A garden lounger rolls on two wooden wheels, and each needs a quiet tread that grips and protects the wood. The wheel is a disc 154 mm in diameter and 22 mm wide, with a square groove 6 mm wide and 3 mm deep around the middle of its rim. Its axle sits 80 mm above the ground; a millimetre or two more does no harm. A leg comes within 2.5 mm of the disc's inner side. The tread carries up to 880 N standing, and about 65 N when rolled over paving, gravel and lawn. It must stay on in curves and over edges without glue, in sun, rain and frost. The number needed is 10,000 a year.

Without glue, the tyre has to hold by stretch and shape. I mould it in EPDM, which stands sunlight and frost, with a bore of 150.8 mm. On the 154 mm disc that is a stretch of about 2 %, enough to keep it tight and little enough to fit by hand. A bead 6 mm wide and 3 mm high inside the bore drops into the groove and stops the tyre from walking off sideways.

The tread is 4.6 mm thick and as wide as the disc, so nothing reaches towards the leg. As moulded it measures 160 mm across; stretched, it stands up to 1.6 mm further out all round, which the axle height allows. The bore's edges have 1.6 mm chamfers, which help it over the rim, and the outer edges are rounded to 1 mm. Compression moulding suits a plain ring of nearly even wall. The mould parts at the bead, and the rubber stretches off the core.

The part in CadQuery (millimetres):

```python
"""Tyre."""

import cadquery as cq

WHEEL_D, DISC_D, WHEEL_W = 160, 154, 22
BEAD_W, BEAD_H = 6, 3
STRETCH = 1.6  # the tyre is drawn as moulded; stretched onto the disc it stands this much further out

bore = DISC_D / 2 - STRETCH
tread = (
    cq.Workplane("XY", origin=(0, 0, -WHEEL_W / 2))
    .circle(WHEEL_D / 2)
    .circle(bore)
    .extrude(WHEEL_W)
    .edges("%CIRCLE")
    .edges(cq.selectors.RadiusNthSelector(0))
    .chamfer(STRETCH)
    .edges("%CIRCLE")
    .edges(cq.selectors.RadiusNthSelector(-1))
    .fillet(1)
)
bead = (
    cq.Workplane("XY", origin=(0, 0, -BEAD_W / 2))
    .circle(bore + BEAD_H)
    .circle(bore - BEAD_H)
    .extrude(BEAD_W)
    .edges("%CIRCLE")
    .edges(cq.selectors.RadiusNthSelector(0))
    .fillet(1)
)

result = tread.union(bead)
```
